Background: a tube slides 900 mm through two plain bearings and carries a slim weld lance inside it. Lengths are from its front end. 12 a year.

- Bearings: 370 long over both, PTFE-lined, bore 63.56, slotted on top for a rack.
- Rack: 15.9 square, 1,178 long, starting at 214, its teeth facing sideways, its underside 31.25 from the tube's axis. Ten M4 screws, the first at 240, then every 125, 1.5 off the centre line. Force 1,500 N peak.
- Lance: 28.6 across, in a plastic bush at the front, whose outside suits the tube, held by an M4 screw at 41, a quarter turn from the rack.
- Rear: a clamp of 63.52 bore starts at 1,474; a bearing's shim ring from 1,520.5.
- Loads across it: 65 N at the front end, 962 overhanging, bending under 0.5 mm; drawn back, 120 N at the rear end, 1,088 overhanging, under 1.5 mm.
- Heat, dust and spatter.

Stiffness and a good running surface decide this piece. I take S355 tube, 63.5 x 4.76, sold ground outside, which runs in the bearings with 0.06 of clearance. With that clearance it also bends between the bearings, over 370 mm. With I = 381,000 mm4, the 65 N at 962 mm bends it 65 x 962² x (962 + 370) / (3 x 210,000 x 381,000) = 0.33 mm, and its own weight with the rack adds about 0.15. That is just under 0.5, with nothing to spare. At the rear, 120 N at 1,088 bends it 0.86, and the weight adds about 0.25, within the 1.5.

It is sawn to 1,520, which puts 46 into the rear clamp and stops 0.5 short of the shim. A flat 0.5 deep is ground along the top for the rack, 2 longer than the rack at each end. It sets the rack's height without thinning the wall much: 4.26 is left, six turns of M4 thread. Ten screws share the 1,500 N peak, 150 N each.

The bore of 54 leaves ample room for the lance and its bush. Hard chrome goes on last, against spatter and for the PTFE to run on. It adds some 0.05 to the diameter, too much for clamp and bearings, so the tube is first ground down to 63.45, plated with its threads plugged, and polished to 63.5.

The part in FreeCAD (millimetres):

```python
"""Guide tube. Along y, on the lance's axis, with the rack's flat up (+z). Its front end, from which the brief measures, is at y = -62."""

import math
import FreeCAD as App
import Part
from FreeCAD import Vector

NX = Vector(-1, 0, 0)
NZ = Vector(0, 0, -1)
TUBE_D = 63.5
TUBE_WALL = 4.76
TUBE_FLAT = 31.25
TUBE_Y = (-62, 1458)
TUBE_ID = TUBE_D - 2 * TUBE_WALL
MODULE = 1.5
RACK_TEETH = 250
TOOTH = math.pi * MODULE
DRIVE_Y = 185
RACK_Y = DRIVE_Y - 7 * TOOTH
RACK_L = RACK_TEETH * TOOTH
RACK_SCREW_X, RACK_SCREWS = 1.5, [26 + 125 * k for k in range(10)]
FLAT_Y = (RACK_Y - 2, RACK_Y + RACK_L + 2)
LANCE_BUSH_Y = -36
LANCE_BUSH_L = 30


def block(xs, ys, zs):
    return Part.makeBox(xs[1] - xs[0], ys[1] - ys[0], zs[1] - zs[0], Vector(xs[0], ys[0], zs[0]))


def hole(shape, spots, way, d, depth):
    return shape.cut([Part.makeCylinder(d / 2, depth, Vector(*p), way) for p in spots])


# drawn along z, then laid along y
length = TUBE_Y[1] - TUBE_Y[0]
start = Vector(0, 0, TUBE_Y[0])
part = Part.makeCylinder(TUBE_D / 2, length, start).cut(Part.makeCylinder(TUBE_ID / 2, length, start))
part.rotate(Vector(0, 0, 0), Vector(1, 0, 0), -90)

part = part.cut(block((-TUBE_D / 2, TUBE_D / 2), FLAT_Y, (TUBE_FLAT, TUBE_D)))  # rack seat
part = hole(part, [(RACK_SCREW_X, RACK_Y + y, TUBE_FLAT) for y in RACK_SCREWS], NZ, 4, 2 * TUBE_WALL)
part = hole(part, [(0, LANCE_BUSH_Y + LANCE_BUSH_L / 2, 0)], NX, 4, TUBE_D)

result = part.removeSplitter()
Part.show(result)
```
